In a robot car's steering, one part carries the servo's motion across to both tie rods. It rides on two carriages of a miniature rail along x, centred at x ±18, each with M3 threads on 15 x 20 mm. From the midpoint between them, on their top face, y runs rearward. Three rod balls, 12 mm high and bored for M4x18 screws, stand with their lower faces 8 mm up: the tie rods' at (±53.5, −8) and the drag link's at (−26, 25). If the servo stalls at full lock the drag link pushes with 590 N, and if a wheel is jammed all of it leaves through one tie rod, which falls 19 mm in 48.5. The carriages are 35 mm long and good for 2.84 kN each. We build 200 cars a year.

All faces lie in two planes 8 mm apart, so this is a flat plate: 8 mm 6061-T6, laser-cut, then drilled and tapped. The thickness gives the M4 screws 6 mm of thread after they have passed the balls.

The middle lies on both carriages, with eight clearance holes for M3. From it two wings 11 mm wide reach out to the tie rods, and a lobe runs back to the drag link. Each ball sits on a rounded end of 5.5 mm radius.

One wing is 11 mm wide for 16 mm from its ball. The rod pulls 10 mm above the plate's middle and also presses down, so the up-and-down bending there gives 590 x (10 + 16 x 19/48.5)/(11 x 8²/6) = 82 MPa, low for this alloy.

Drag link and tie rods are 33 mm apart in y, which twists the slider with 590 x 33 = 19.5 N m. Over 36 mm the carriages take that with 540 N each.

The model, in CadQuery:

```python
"""Steering slider."""

import math
import cadquery as cq

SIDES = (1, -1)
CLEARANCE = {2.5: 2.9, 3: 3.4, 4: 4.5, 5: 5.5, 6: 6.6, 8: 9}
TIE_BALL = (102, -162, 73)
RACK_BALL, RACK_Y = (53.5, -163, 92), -155
LINK_L = math.dist(TIE_BALL, RACK_BALL)
STEER_ARM_R = 5.5
SERVO_AT = (26, -108)
CRANK_L = 22
DRAG_BALL = (SERVO_AT[0] - LINK_L, SERVO_AT[1] - CRANK_L, RACK_BALL[2])
CARRIAGE_HOLES = (15, 20)
CARRIAGE_X = 18
SLIDER_T = 8


def grid(size, centre=(0, 0)):
    """The four corners of a hole pattern."""
    return [(centre[0] + i * size[0] / 2, centre[1] + j * size[1] / 2) for i in SIDES for j in SIDES]


SLIDER_BALLS = [(x, y - RACK_Y) for x, y in (RACK_BALL[:2], (-RACK_BALL[0], RACK_BALL[1]), DRAG_BALL[:2])]
SLIDER_SCREWS = [p for s in SIDES for p in grid(CARRIAGE_HOLES, (s * CARRIAGE_X, 0))]

(reach, ahead), _, (x, y) = SLIDER_BALLS
front, back, rear, corner = ahead - STEER_ARM_R, ahead + STEER_ARM_R, 15, CARRIAGE_X + 13

# plate, with the four corners along its back edge rounded
slider = (
    cq.Workplane("XY")
    .polyline([(-reach, front), (-corner - 5, front), (-corner, -rear), (corner, -rear), (corner + 5, front), (reach, front), (reach, back), (corner + 14, back),
               (corner, rear), (x + 16, rear), (x + STEER_ARM_R, y), (x - STEER_ARM_R, y), (x - STEER_ARM_R - 6, back), (-reach, back)])
    .close()
    .extrude(SLIDER_T)
    .edges("|Z")
    .edges(cq.selectors.BoxSelector((1 - reach, back - 1, 0), (reach - 1, rear + 1, SLIDER_T)))
    .fillet(5)
)

# round ends at the ball joints
slider = slider.union(cq.Workplane("XY").pushPoints(SLIDER_BALLS).circle(STEER_ARM_R).extrude(SLIDER_T))

# ball and carriage screw holes
slider = (
    slider.faces(">Z")
    .workplane(origin=(0, 0, SLIDER_T))
    .pushPoints(SLIDER_BALLS)
    .hole(4)
    .pushPoints(SLIDER_SCREWS)
    .hole(CLEARANCE[3])
)

result = slider
```
